Four live bars, each already in 0.5 mm of film, leave a busway housing as one bundle 21.5 x 59 mm with corners of 2.5. Your part holds the bundle together and insulates it from earthed metal; we want at least 1 mm of film there in total. Take the housing's end as 0, outward positive.

Inside, another insulator takes over at −213. The room there is 24.5 mm wide, of which a squeezed pad takes 0.75 on each side, and 62 high. From 0 to 2 a steel plate's edge stands 3.25 mm from the bundle's side and can shift 0.5 closer. The bars start to bend apart at about 14. An earth bar alongside can be bent to follow your shape. In a short circuit the bars push apart with 31 N per mm of length, and they run at up to 100 °C. Each section has one at both ends: 6,000 a year.

Wound polyester tape pulls the bars together as it goes on and needs no tool of its own shape.

Inside the housing the band is 0.75 mm thick. With the bars' own film that makes 1.25 mm to earth, and it fills the width left between the pads. It is 60.5 high in the 62 available. In a fault each of its two runs, over and under the bundle, carries half of 31 N/mm: 15.5/0.75 = 21 MPa, which is low for polyester tape.

Outside, nothing else holds the bars and they begin to part, so further turns form a collar. It starts at 2, past the steel plate, grows to 2.5 mm thick and ends at 13, just before the bends. Its outer edge is rounded to 1.5. At the plate the band is still thin and leaves a gap of 2.5 mm, or 2 with the plate shifted.

The part in build123d (millimetres):

```python
"""Stack binding. Tape round the four live bars, from the next insulator inside the housing to a collar outside it; height 0 is the housing's end."""

from build123d import *

LENGTH = 570
BAR_T = 4
BAR_H = 58
WRAP_T, BINDING_T = 0.5, 0.75
JOINT_T, JOINT_LAP = 1, 15  # each bar has a copper tab near the housing's middle; there the bar's own film is built up to 1, as far as 15 each side of the tab
COLLAR_FROM, COLLAR_TO, COLLAR_T, COLLAR_R = 2, 13, 2.5, 1.5  # further turns of the binding brace the bars where they part
LAP_GAP = 1  # the binding ends this far short of the built-up film
ROW_Y = 36
TAB_W = 40
END_Y = LENGTH / 2
WRAPPED_T, WRAPPED_H = BAR_T + 2 * WRAP_T, BAR_H + 2 * WRAP_T
LEAF_T, JOINT_L = JOINT_T - WRAP_T, TAB_W + 2 * JOINT_LAP  # the sheet of film between neighbouring bars, and the length of the built-up film
STACK_PITCH = WRAPPED_T + LEAF_T
STACK_W = 3 * STACK_PITCH + WRAPPED_T
LINER_L = 2 * (ROW_Y + LAP_GAP) + JOINT_L


def stack_outline(build):
    """The four wrapped bars together, under insulation of that build."""
    with BuildSketch() as outline:
        RectangleRounded(STACK_W + 2 * build, WRAPPED_H + 2 * build, WRAPPED_T / 2 + build)
    return outline.sketch


bore, band, collar = (stack_outline(build) for build in (0, BINDING_T, COLLAR_T))
root, nose = Plane.XY.offset(COLLAR_FROM), Plane.XY.offset(COLLAR_TO)
with BuildPart() as binding:
    extrude(root * band, LINER_L / 2 - END_Y - COLLAR_FROM)
    loft([root * band, nose * collar], ruled=True)
    fillet(binding.edges().group_by(Axis.Z)[-1], COLLAR_R)
    extrude(bore, END_Y, both=True, mode=Mode.SUBTRACT)

result = binding.part
```
